Requirements for the housing of a wheel motor, 400 a year. It closes the inner side of a wheel leg, under a plastic dome that keeps rain out. Heights are measured from the floor of the leg's recess, away from the leg.

- Recess: 132 mm across, 8 mm deep, with four M5 threads on a 116 mm circle at 45°.
- Stator: 85 mm across, its stack from 7 to 20 mm; windings 80.6 mm across reach 5.5 mm beyond each end. It is bonded in.
- Rotor: 0.6 mm air gap all round. Its shaft runs in a bearing in the leg and in a 12 x 21 x 5 mm one here, from 26.5 to 31.5 mm.
- Brake: 70 mm across, on a face at 33 mm, three M3 screws on a 63 mm circle.
- Dome: three M4 screws on the 116 mm circle, at 30°, 150° and 270°; 134 mm clear inside.
- The motor's lead, with a 10 mm plug, passes to the brake's side.
- Torque: 2.8 N m at peak.

The 0.6 mm air gap decides how this is made. Stator bore and bearing seat have to share one axis, so I turn both in one chucking from a 6061 slug. Aluminium also leads the motor's heat out to the flange.

The can is 93 mm across, which leaves a 4 mm wall round the stator. Behind the stack the bore steps down to 82.6 mm, giving the stator a shoulder to sit on while still clearing the windings. The floor is 6.5 mm thick, enough for the bearing and a 1.5 mm lip behind it, and its outer face carries the brake.

The 6 mm flange has 0.2 mm of play in the leg's recess. The shaft lines the can up with the leg's bearing before the screws are tightened; a close fit there would fight the bearings.

A 12 mm hole in the floor passes the plug before the brake goes on. The brake then covers half of the hole, and leaves 6 mm for the 5 mm lead. Twelve 13 mm holes in the flange save about 26 g.

The part in FreeCAD (millimetres):

```python
"""Motor can. The floor of the leg's recess lies at z = -67, and the brief's heights run from there toward -Z."""

import math
import FreeCAD as App
import Part
from FreeCAD import Vector

CLEAR = {2: 2.4, 3: 3.4, 4: 4.5, 5: 5.5, 6: 6.6, 8: 9}  # ISO 273 medium
BEARINGS = {"625": (5, 16, 5, 8.5), "6001": (12, 28, 8, 17.1), "6004": (20, 42, 12, 27), "6204": (20, 47, 14, 28.6), "3204": (20, 47, 20.6, 28.6), "NA4905": (25, 42, 18, 30),
            "6801": (12, 21, 5, 14.9), "6804": (20, 32, 7, 23.8), "6805": (25, 37, 7, 28.8)}  # bore, outside, width, inner ring
LEAD_IN = 0.5  # chamfer on seats and shaft ends
BOND = 0.04  # play of a bonded round seat
FLOAT = 0.2
RING_FIT = 0.01


def polar(r, angle):
    return r * math.cos(math.radians(angle)), r * math.sin(math.radians(angle))


def ring(pcd, count, start=0):
    return [polar(pcd / 2, start + 360 * k / count) for k in range(count)]


LARGE_MOTOR = dict(od=85, stack=13, length=24, gap=63, bore=51, rim=2.2)
CAN_D, CAN_FLANGE_D, CAN_SEAT, CAN_FLANGE_T, CAN_FLOOR, CAN_END = 93, 132, -67, 6, -93.5, -100
HUB_SCREWS, DOME_SCREWS = ring(116, 4, 45), ring(116, 3, 30)
CAN_HOLES, CAN_HOLE_D = [polar(57, 90 + side * angle) for side in (-1, 1) for angle in (9, 27, 78, 98, 118, 158)], 13  # lightening
WHEEL_STATOR_Z = -87
LEAD_HOLE_D = 12
LEAD_HOLE_R = 35
WHEEL_LEAD_ANGLE = 72
BRAKE_SCREWS = ring(63, 3, 30)


def bore(spots, d, a, b):
    return [Part.makeCylinder(d / 2, abs(b - a), Vector(x, y, min(a, b))) for x, y in spots]


def tapped(spots, m, a, b):
    """A thread from level a to level b."""
    return bore(spots, m, a, b)


def turned(*corners):
    """Revolves corners (diameter, z) about Z; a third number chamfers that corner."""
    spots, points = [Vector(c[0] / 2, 0, c[1]) for c in corners], []
    for k, (spot, corner) in enumerate(zip(spots, corners)):
        beside = (spots[k - 1], spots[(k + 1) % len(spots)])
        points += [spot + (other - spot).normalize() * corner[2] for other in beside] if len(corner) > 2 else [spot]
    profile = Part.makePolygon(points + [points[0]])
    return Part.makeSolid(profile.revolve(Vector(0, 0, 0), Vector(0, 0, 1), 360))


motor, bearing, flange = LARGE_MOTOR, BEARINGS["6801"], CAN_SEAT - CAN_FLANGE_T
can = turned((motor["od"] + BOND, CAN_SEAT, LEAD_IN), (CAN_FLANGE_D - FLOAT, CAN_SEAT, LEAD_IN), (CAN_FLANGE_D - FLOAT, flange), (CAN_D, flange), (CAN_D, CAN_END, 1),
             (18, CAN_END), (18, CAN_FLOOR - bearing[2]), (bearing[1] - RING_FIT, CAN_FLOOR - bearing[2]), (bearing[1] - RING_FIT, CAN_FLOOR, LEAD_IN), (motor["od"] - 2.4, CAN_FLOOR),
             (motor["od"] - 2.4, WHEEL_STATOR_Z), (motor["od"] + BOND, WHEEL_STATOR_Z))
holes = bore(HUB_SCREWS, CLEAR[5], CAN_SEAT, flange)
holes += bore(CAN_HOLES, CAN_HOLE_D, CAN_SEAT, flange)
holes += tapped(DOME_SCREWS, 4, flange, CAN_SEAT)
holes += tapped(BRAKE_SCREWS, 3, CAN_END, CAN_FLOOR)
holes += bore([polar(LEAD_HOLE_R, WHEEL_LEAD_ANGLE)], LEAD_HOLE_D, CAN_END, CAN_FLOOR)

result = can.cut(Part.makeCompound(holes))
Part.show(result)
```
